- Floor of a small control pod on a wheelchair's push handle. It closes the upper shell and carries the pod.
- Datum: centre of the round head, on the underside; y along the tail, z up.
- Upper shell's opening: 67 mm round, with a tail 27 mm wide from y 2.5 to 101.5.
- Circuit board: 63 mm round, its underside at z 7. Four 2.9 mm screws at x ±22, y ±15 pass up through part and board into the shell.
- Handle mount: a flat under the tail, with two 4.2 mm screws at x −5, y 80 and 92, driven from above.
- Leads: a grommet for a 6 mm hole at x −25, y −2; a 2 mm lead at x 8, y 64.
- Finger presses and knocks; sun and rain.
- 5,000 a year.

The floor follows the shell's opening with 0.25 mm to spare all round: a 66.5 mm disc with a tail 26.5 mm wide, 2.5 mm thick throughout. It drops inside the shell's rim, so the joint faces down, away from the rain.

Four bosses, 7 mm across, rise to z 7. They hold the board clear of the floor, and the same four screws clamp base, board and shell in one stack. Their holes are cored at 3.4 mm, so the 2.9 mm screws pass freely and bite only in the shell.

The tail's two 4.4 mm holes take the mount's screws, which go in before the shell covers them. The holes for the leads are moulded too.

Four ribs, 2 mm thick at the root, let the floor carry the pod. The shell is screwed down only at the head, so the tail's floor alone bears a press there, out from the mount's edge at y 74. A finger's 30 N on the middle of the head makes 2,220 N mm, which would be 80 MPa in a plain section of 26.5 by 2.5 mm; ASA yields at about 45 MPa. Even with the tail bent down onto the brake lever's body, 4 mm below it, 49 MPa would remain at y 45.

Two of the ribs, at x ±11, run from y 10 to 96, and two, at x ±4, from y 10 to 40. They rise to z 12, but under the board only to z 5.5, which leaves it 1.5 mm. The same press then makes 18 MPa at the mount and 19 MPa at the board's edge. On the far rim of the head, at y −36, it makes 27 and 40 MPa; without the inner pair, the board's edge would bear 67 MPa.

ASA keeps its colour and toughness in sunlight. Every feature lies along z, so a plain two-part mould makes the piece without slides or later drilling.

The model, in CadQuery:

```python
"""Pod base."""

from math import radians, tan
import cadquery as cq

DRAFT = 1
SHELL_T = 2.5
POD_X = 5
POD_D = 72
POD_TAIL_W = 32
POD_TAIL_L = 104
POD_SCREWS = [(-22, -15), (22, -15), (-22, 15), (22, 15)]
POD_BOARD_D = 63
POD_BOARD_Z = 7
POD_RIBS = [(-11, 96), (-4, 40), (4, 40), (11, 96)]  # the x of each, and the y where it ends
RIB_T, RIB_START, RIB_TOP, RIB_LOW = 2, 10, 12, 5.5  # RIB_LOW: their height under the board
MOUNT_Y = 86
MOUNT_SCREWS = (-6, 6)
POD_LEAD = (-25, -2)
POD_LEAD_HOLE = 6
THUMB_LEAD = (8, MOUNT_Y - 22)


def slab(w, h, r):
    return cq.Sketch().rect(w, h).vertices().fillet(r).reset()


def pod_plan(inset, t):
    """The round head and its tail."""
    head = cq.Workplane("XY").circle(POD_D / 2 - inset).extrude(t)
    tail = (
        cq.Workplane("XY", origin=(0, POD_TAIL_L / 2, 0))
        .placeSketch(slab(POD_TAIL_W - 2 * inset, POD_TAIL_L - 2 * inset, 8 - inset))
        .extrude(t)
    )
    return head.union(tail)


base = pod_plan(SHELL_T + 0.25, SHELL_T)

# The ribs carry a press on the head back to the mount, and are cut down to pass under the board.
for x, end in POD_RIBS:
    rib = (
        cq.Workplane("XY", origin=(x, (RIB_START + end) / 2, SHELL_T))
        .placeSketch(slab(RIB_T, end - RIB_START, 0.5))
        .extrude(RIB_TOP - SHELL_T, taper=DRAFT)
    )
    base = base.union(rib)
base = base.cut(cq.Workplane("XY", origin=(0, 0, RIB_LOW)).circle(POD_BOARD_D / 2 + 1).extrude(RIB_TOP))

# Round bosses that narrow upwards, with core pins that narrow downwards.
bosses = (
    cq.Workplane("XY", origin=(0, 0, SHELL_T))
    .pushPoints(POD_SCREWS)
    .circle(7 / 2)
    .extrude(POD_BOARD_Z - SHELL_T, taper=DRAFT)
)
pin = cq.Solid.makeCone(3.4 / 2 - POD_BOARD_Z * tan(radians(DRAFT)), 3.4 / 2, POD_BOARD_Z)
pins = cq.Workplane("XY").pushPoints(POD_SCREWS).eachpoint(lambda loc: pin.moved(loc))
base = base.union(bosses).cut(pins)

for points, d in [
    ([(-POD_X, MOUNT_Y + y) for y in MOUNT_SCREWS], 4.4),
    ([POD_LEAD], POD_LEAD_HOLE),
    ([THUMB_LEAD], 3),
]:
    base = base.cut(cq.Workplane("XY").pushPoints(points).circle(d / 2).extrude(SHELL_T))

result = base
```
